Where each leg of a spraying drone meets its skid, a joint must grip two carbon tubes, both 18 mm outside and crossing at right angles. The skid tube runs through; the leg ends 12 mm from the skid's axis. The ground is 16 mm from that axis, and foam on the skid begins 28 mm to one side of the leg. A hard landing pushes up the leg with 200 N. Depots replace broken tubes, so both must come out with hand tools, and the joint lives in mud and spray. That makes 400 joints a year.

Printed PA12 is tough, ignores fertiliser and needs no mould for 400 pieces a year, and its freedom of shape lets one clamp do the work of two.

A single slit, 1.5 mm wide, runs from the skid's axis up through the leg's sleeve. Two M3 bolts, 16.5 mm out on either side of the leg and as far above the skid, close it on both tubes at once. The ears are 10 mm thick over both halves.

The leg stands on a web 3 mm thick above the skid tube, so a landing doesn't rely on the clamp's grip: 200 N on the end of a tube with a 1.5 mm wall is under 3 MPa.

The sleeve is 46 mm long on the skid, 23 mm to each side, which clears the foam. Its radius of 12.5 mm keeps it 3.5 mm off flat ground. Chamfers at the mouths lead the tubes in.

The model, in CadQuery:

```python
"""Skid tee. Slit from above: two bolts close it on leg and skid at once."""

import cadquery as cq

CLEAR = {3: 3.4, 4: 4.5, 5: 5.5, 6: 6.6}  # clearance holes
SLIT, LEAD_IN = 1.5, 0.6  # the slit's width, and the chamfer at each bore's mouth
LEG_D = 18
LEG_START = 12
SLEEVE_D = 24
TEE_L, TEE_H, TEE_SCREW, EAR_T = 46, 38, 16.5, 10

ears = (
    cq.Workplane("YZ")
    .polyline([
        (-TEE_SCREW - 5, 0),
        (TEE_SCREW + 5, 0),
        (TEE_SCREW + 5, TEE_SCREW + 4),
        (SLEEVE_D / 2 - 2, TEE_H - 4),
        (-SLEEVE_D / 2 + 2, TEE_H - 4),
        (-TEE_SCREW - 5, TEE_SCREW + 4),
    ])
    .close()
    .extrude(EAR_T / 2, both=True)
    .edges("|X").edges(">>Z[1]").fillet(4)
)

leg_bore = cq.Workplane("XY", origin=(0, 0, LEG_START)).circle(LEG_D / 2).extrude(TEE_H)
skid_bore = cq.Workplane("XZ").circle(LEG_D / 2).extrude(TEE_L / 2, both=True)
slit = cq.Workplane("XY").box(SLIT, 2 * TEE_L, TEE_H, centered=(True, True, False))
screws = (
    cq.Workplane("YZ")
    .pushPoints([(-TEE_SCREW, TEE_SCREW), (TEE_SCREW, TEE_SCREW)])
    .circle(CLEAR[3] / 2)
    .extrude(EAR_T, both=True)
)

result = (
    cq.Workplane("XZ")
    .circle((SLEEVE_D + 1) / 2)
    .extrude(TEE_L / 2, both=True)
    .union(cq.Workplane("XY").circle(SLEEVE_D / 2).extrude(TEE_H))
    .union(ears)
    .cut(skid_bore)
    .cut(leg_bore)
    .faces(">Z or >Y or <Y")
    .edges(cq.selectors.RadiusNthSelector(0))
    .chamfer(LEAD_IN)
    .cut(slit)
    .cut(screws)
)
```
